A toy rover has two fold-out mock solar panels. Each is a hollow ABS shell, and this part closes its open side and carries the printed film that shows the cells.

Requirements, measured from the shell's rim inward:
- The opening is 30.6 × 22.6 mm, with 0.4 mm corners.
- Two round sockets, 2.12 mm in bore, stand 18 mm apart on the long centre line. Their faces lie 1.9 mm below the rim. The bore is straight for 3 mm, and tapers after that.
- The film is 0.2 mm thick and self-adhesive. Its face must lie 0.5 mm below the rim, out of reach of scraping fingers.
- The part must not come out when a child presses or picks at it.
- 200,000 a year, fitted by hand.

The film fixes the outer face at 0.7 mm below the rim and the sockets fix the inner one at 1.9 mm, so the plate is 1.2 mm thick. That suits moulding. I use ABS, the shell's own material, since the two then bond well with one adhesive.

The outline is 30.3 × 22.3 mm. That leaves 0.15 mm a side, enough to drop in by hand without showing a wide seam.

Two pegs of 2 mm diameter and 3 mm length place the plate and give the adhesive its area: without the chamfered ends, 2 × π × 2 × 2.7 = 34 mm² in shear, where picking at an edge cannot easily peel it. Their ends are chamfered by 0.3 mm to find the sockets. The outer face is left plain and flat, so that the film sticks all over.

CAD program (OpenSCAD, mm):

```openscad
/*
Panel plate, drawn about the panel's hinge, which lies along y.

The shell's rim is at x = -2.95, +x leads into the shell, and the opening's middle is at y = 0, z = 16.
*/

$fn = 96;

THIN_WALL = 1.2;
SIDES = [1, -1];
PANEL_L = 33;
PANEL_H = 25;
PANEL_FOOT = 3.5;
PANEL_IN = -2.95;
PANEL_MID = PANEL_FOOT + PANEL_H / 2;
FILM_T = 0.2;
FILM_X = PANEL_IN + 0.5;
PEG_D = 2;
PEG_L = 3;
PLATE_PEGS = [for (s = SIDES) [s * 9, PANEL_MID]];
PEG_CHAMFER = 0.3;
CORNER_R = 0.5;
DRAFT = 1;
eps = 0.01;

// Lays an XY profile's x along y and its y along z, with its height along +x.
module side(x) {
    translate([x, 0, 0]) rotate([90, 0, 90]) children();
}

// A rounded plate, centred on at; draft narrows it on the way up.
module drafted_plate(size, at, radius, length, draft) {
    hull()
        for (u = SIDES, v = SIDES)
            translate([at[0] + u * (size[0] / 2 - radius), at[1] + v * (size[1] / 2 - radius), 0])
                cylinder(h = length, r1 = radius, r2 = radius - length * tan(draft));
}

// A peg with a chamfered tip, sunk by eps into the plate below it.
module peg() {
    r = PEG_D / 2;
    rotate_extrude()
        polygon([
            [0, -eps],
            [r, -eps],
            [r, PEG_L - PEG_CHAMFER],
            [r - PEG_CHAMFER, PEG_L],
            [0, PEG_L]
        ]);
}

module panel_plate() {
    face = FILM_X + FILM_T;
    size = [for (v = [PANEL_L, PANEL_H]) v - 2 * THIN_WALL - 0.3];
    union() {
        side(face) drafted_plate(size, [0, PANEL_MID], CORNER_R, THIN_WALL, DRAFT);
        side(face + THIN_WALL)
            for (p = PLATE_PEGS)
                translate([p[0], p[1], 0]) peg();
    }
}

panel_plate();
```
